Adapter between a small servo motor and the strain wave reducer of a robot's elbow.
- Datum: the reducer's input face, z 0; the motor's face is at z -12.
- Reducer: flange Ø79, pilot Ø48 h7 standing 2 mm toward the motor, six M4 on Ø71. The screws are M4 x 30, pass this part and the reducer's 8 mm flange, and need 10 mm in the arm's frame.
- Motor: pilot Ø30 x 2.5, flange 5 thick, four M3 x 10 on Ø46, 8 mm shaft carrying the wave generator, with an oil seal round it in the pilot.
- The reducer is filled with grease, which must not reach the motor's screws or the outside.
- Reaction torque 33 N m at peak, which the reducer's flange passes straight into the arm's frame under the same six M4. This part holds only the motor's own torque, about 1 N m at peak.
- Nothing may stand out beyond the reducer's flange.

Two pilots on one axis call for a turned part, so both seats are cut in one chucking from 6061-T6. The disc is 79 mm across, flush with the reducer, and 12 mm thick: the M4 x 30 screws then have 30 - 12 - 8 = 10 mm left for the frame.

The reducer's pilot enters a 48 mm recess 2.5 mm deep, and the motor's pilot a 30 mm bore. The motor screws lie on 46 mm, under that recess, where a through hole would open into the grease. Their threads are therefore blind, 6 mm deep. The screws use 5 of that, and the drilled ends stop about 1.5 mm short of the recess.

An O-ring of 54 mm seals the reducer's face inside the M4 circle. One of 33 mm seals the motor's face inside the M3 circle.

The part in FreeCAD (millimetres):

```python
"""J2 flange."""

import math

import FreeCAD as App
import Part
from FreeCAD import Vector

PITCH = {2.5: 0.45, 3: 0.5, 4: 0.7, 5: 0.8, 8: 1.25}
TAP_DRILL = {3: 2.5, 4: 3.3, 5: 4.2, 8: 6.8}
CLEAR = {3: 3.4, 4: 4.5, 5: 5.5}
DRILL_POINT = 140
RUN_OUT = 3  # pitches drilled beyond a blind thread


def polar(r, angle):
    return (r * math.cos(math.radians(angle)), r * math.sin(math.radians(angle)))


def circle_of(d, count, start=0):
    return [polar(d / 2, start + 360 * k / count) for k in range(count)]


def slope(angle):
    return math.tan(math.radians(angle))


def revolved(points):
    """A round solid about Z, from the (radius, z) corners of its half section."""
    corners = [Vector(r, 0, z) for r, z in points]
    face = Part.Face(Part.makePolygon(corners + corners[:1]))
    return face.revolve(Vector(0, 0, 0), Vector(0, 0, 1), 360)


def turned(outside, inside):
    """A round piece, from its (diameter, z) corners, both lists rising in z."""
    return revolved([(d / 2, z) for d, z in [*outside, *inside[::-1]]])


def step(d, z0, z1, low=0.0, high=0.0):
    """One diameter of such a list, its ends chamfered; negative chamfers open a bore."""
    return [(d - 2 * low, z0)] * bool(low) + [(d, z0 + abs(low)), (d, z1 - abs(high))] + [(d - 2 * high, z1)] * bool(high)


def rod(centre, d, z0, z1):
    return Part.makeCylinder(d / 2, abs(z1 - z0), Vector(*centre, min(z0, z1)))


def drilled_depth(size, depth):
    return depth + RUN_OUT * PITCH[size]


def tapped_hole(size, depth):
    """A blind thread with the drilled hole under it."""
    core, floor = TAP_DRILL[size], -drilled_depth(size, depth)
    corners = [(0, 0), (size / 2, 0), (size / 2, -depth), (core / 2, -depth), (core / 2, floor), (0, floor - core / 2 / slope(DRILL_POINT / 2))]
    return revolved(corners)


def under(points, z):
    """Places for holes that enter from below."""
    return [App.Placement(Vector(x, y, z), App.Rotation(Vector(1, 0, 0), 180)) for x, y in points]


GEAR_FLANGE_D = 79
GEAR_SCREWS = circle_of(71, 6)
MOTOR = {
    200: dict(side=60, long=56, flange=6, pilot=50, circle=70, screw=5, shaft=14, out=30, bearing=(15, 32, 9), rotor=28),
    100: dict(side=40, long=55, flange=5, pilot=30, circle=46, screw=3, shaft=8, out=25, bearing=(10, 22, 6), rotor=17),
}


def motor_screws(watts):
    return circle_of(MOTOR[watts]["circle"], 4, 45)


GEAR_PILOT = 48
FLANGE_THICK = 12
MOTOR_THREAD = 6
O_RING, SMALL_O_RING, O_CORD, O_DEEP = 54, 33, 1.5, 1.15  # one ring on each face of a flange keeps the grease in
J2_FLANGE_OUT = step(GEAR_FLANGE_D, -FLANGE_THICK, 0, 0.5, 0.5)
J2_FLANGE_IN = [*step(MOTOR[100]["pilot"], -FLANGE_THICK, -2.5, -0.5), *step(GEAR_PILOT, -2.5, 0, high=-0.5)]


def groove_walls(ring):
    return ring - 0.4, ring + 2 * O_CORD + 0.8


def o_ring_groove(ring, z):
    inner, outer = groove_walls(ring)
    return turned(step(outer, z, z + O_DEEP), step(inner, z, z + O_DEEP))


def make_j2_flange():
    part = turned(J2_FLANGE_OUT, J2_FLANGE_IN)
    part = part.cut([o_ring_groove(O_RING, -O_DEEP), o_ring_groove(SMALL_O_RING, -FLANGE_THICK)])
    part = part.cut([rod(p, CLEAR[4], -FLANGE_THICK, 0) for p in GEAR_SCREWS])
    thread = tapped_hole(3, MOTOR_THREAD)
    part = part.cut([thread.transformed(place.toMatrix()) for place in under(motor_screws(100), -FLANGE_THICK)])
    return part.removeSplitter()


result = make_j2_flange()
Part.show(result)
```
